The robot needs an amber warning light on top of its hood that people can see from any side. Design the lens, which also holds the lamp.

- Hood: a plastic skin 3 mm thick, sloping gently to the rear. Its opening is about 50.7 × 41.7 mm, with the corners cut off by 13 mm. The opening's walls lean inward by 1° toward the top.
- Lens and hood are bonded, with the lens put in from inside the hood.
- Lamp board: 38 × 12 × 1.6 mm, with LEDs on its upper face and a plug below. Its two 2.4 mm holes are 31 mm apart, for 2.2 × 6.5 mm tapping screws. The upper face lies about level with the hood's outside.

It lives in sun, frost and hail, is hosed down, and gets knocked by branches. One goes on each robot, 3,000 a year.

Polycarbonate stands knocks and can be tinted amber right through, so the lens needs no coloured film. It must be a UV-stabilised grade, since plain polycarbonate yellows and turns brittle in the sun. It is injection-moulded as a cap with walls just under 2 mm thick.

The sides lean in by 1°, like the opening. That is the mould's draft. A 0.1 mm gap all round is left for the adhesive, so the lens doesn't wedge at its right height: pushed up from inside, it would rise 0.1 / tan 1° = 5.7 mm before it jammed, and its lower edge would then stand about 1 mm above the hood at the rear. The hood must therefore lie upside down in a gluing nest until the adhesive has set. The nest's floor stops the lens's flat top 10.6 mm above the hood's outside at the opening's front edge, and 15.3 mm above it at the rear edge. The cap rises some 11 to 15 mm above the sloping hood, so light leaves through its sides as well as its top. The upper edge is chamfered by 2.5 mm and the corners are rounded.

Two posts, 4.2 mm thick at their lower ends, hang from the roof and carry the lamp board 8 mm above the lens's lower edge. Their 1.7 mm pilot holes take the tapping screws from below, so the lamp is fitted before the hood goes on. All of it draws straight out of a simple two-part tool.

CAD program (CadQuery, mm):

```python
"""Beacon."""

import math
import cadquery as cq

LAMP_HOLES = [(-15.5, 0), (15.5, 0)]
DRAFT = 1
GLUE_GAP = 0.1
BEACON_X, BEACON_SIZE, BEACON_Z, BEACON_LAMP_Z = -10, (51, 42, 13), (388, 408), 396


def level(z):
    return cq.Workplane("XY", origin=(BEACON_X, 0, z))


def beacon_skin(inset):
    length, width, corner = BEACON_SIZE
    x, y = length / 2 - inset, width / 2 - inset
    c = corner - (2 - math.sqrt(2)) * inset
    points = [(x, y - c), (x - c, y), (c - x, y), (-x, y - c), (-x, c - y), (c - x, -y), (x - c, -y), (x, c - y)]
    outline = cq.Sketch().polygon(points + points[:1]).vertices().fillet(4 - inset)
    return (
        level(BEACON_Z[0] - 4)
        .placeSketch(outline)
        .extrude(BEACON_Z[1] - BEACON_Z[0] + 4 - inset, taper=DRAFT)
        .faces(">Z")
        .edges()
        .chamfer(2.5 - inset * 0.7)
    )


LAMP_POST_D, LAMP_PILOT = 4.2, 1.7


def lamp_posts(z, length, deep):
    """The two posts of a lamp board, which lies at height z."""
    posts = level(z).pushPoints(LAMP_HOLES).circle(LAMP_POST_D / 2).extrude(length, taper=-0.5)
    pilots = level(z).pushPoints(LAMP_HOLES).circle(LAMP_PILOT / 2).extrude(deep, taper=0.5)
    return posts.cut(pilots)


def make_beacon():
    length, width, _ = BEACON_SIZE
    below = level(BEACON_Z[0]).rect(length + 10, width + 10).extrude(-10)
    return (
        beacon_skin(GLUE_GAP)
        .cut(beacon_skin(2))
        .cut(below)
        .union(lamp_posts(BEACON_LAMP_Z, BEACON_Z[1] - BEACON_LAMP_Z - 1, 9))
    )


result = make_beacon()
```
